Each rotary table has two of these discs, so 2,000 are needed a year. A disc turns with the spindle and is squeezed at its rim to hold the table, 70 N m per disc, with no rotary play allowed between rim and hub. Taking the spindle's axis as datum, the disc is clamped between flat faces 64 mm across by six M6 screws on a 48 mm circle, round a 30 mm shaft. The friction faces begin at 93 mm diameter (90 mm on the housing), and fixed springs stand outside 109 mm. When released the rim must run free with at least 0.1 mm on each side; when clamped it is pushed up to 0.3 mm along the axis, thousands of times. Oil must be able to pass through the disc.

With no play allowed, the disc cannot slide on its hub, so it has to bend. It is laser-cut from hardened spring strip 0.4 mm thick, and its edges are brushed round and polished so that cracks do not start there.

The free span runs from 32 to 46.5 mm radius, 14.5 mm. At 0.3 mm the stress in a straight strip would be 3 × 206,000 × 0.4 × 0.3 / (0.91 × 14.5²) = 390 MPa. The ring is shorter round its clamped edge than at the rim, which raises the bending there 1.14 times, to 440 MPa. Twice the thickness would double that and take eight times the force out of the clamp. In shear at the clamped edge, 70 N m gives only 27 MPa.

The outside is 104 mm, which makes a friction band at least 5.5 mm wide and stays 2.5 mm clear of the springs. The bore is 31 mm. Six 4 mm oil holes sit at 39.25 mm radius, halfway along the span, where the bending passes through zero.

The model, in OpenSCAD:

```openscad
// Brake disc.

$fn = 192;

M6_CLEAR = 6.6;

TAIL_D = 30;
DISC_SCREWS_D = 48;
DISC_D = 104;
DISC_T = 0.4;
CLAMP_D = 64;
PAD_BORE = 93;
DISC_BORE = TAIL_D + 1;
OIL_HOLE_D = 4;

module polar_holes(r, count, d, start = 0) {
    for (k = [0 : count - 1])
        rotate(start + 360 * k / count)
            translate([r, 0])
                circle(d = d);
}

module washer(inner, outer) {
    difference() {
        circle(d = outer);
        circle(d = inner);
    }
}

module hub_sheet(outer) {
    difference() {
        washer(DISC_BORE, outer);
        polar_holes(DISC_SCREWS_D / 2, 6, M6_CLEAR, 30);
    }
}

linear_extrude(DISC_T)
    difference() {
        hub_sheet(DISC_D);
        // oil holes, where the disc bends least
        polar_holes((CLAMP_D + PAD_BORE) / 4, 6, OIL_HOLE_D);
    }
```
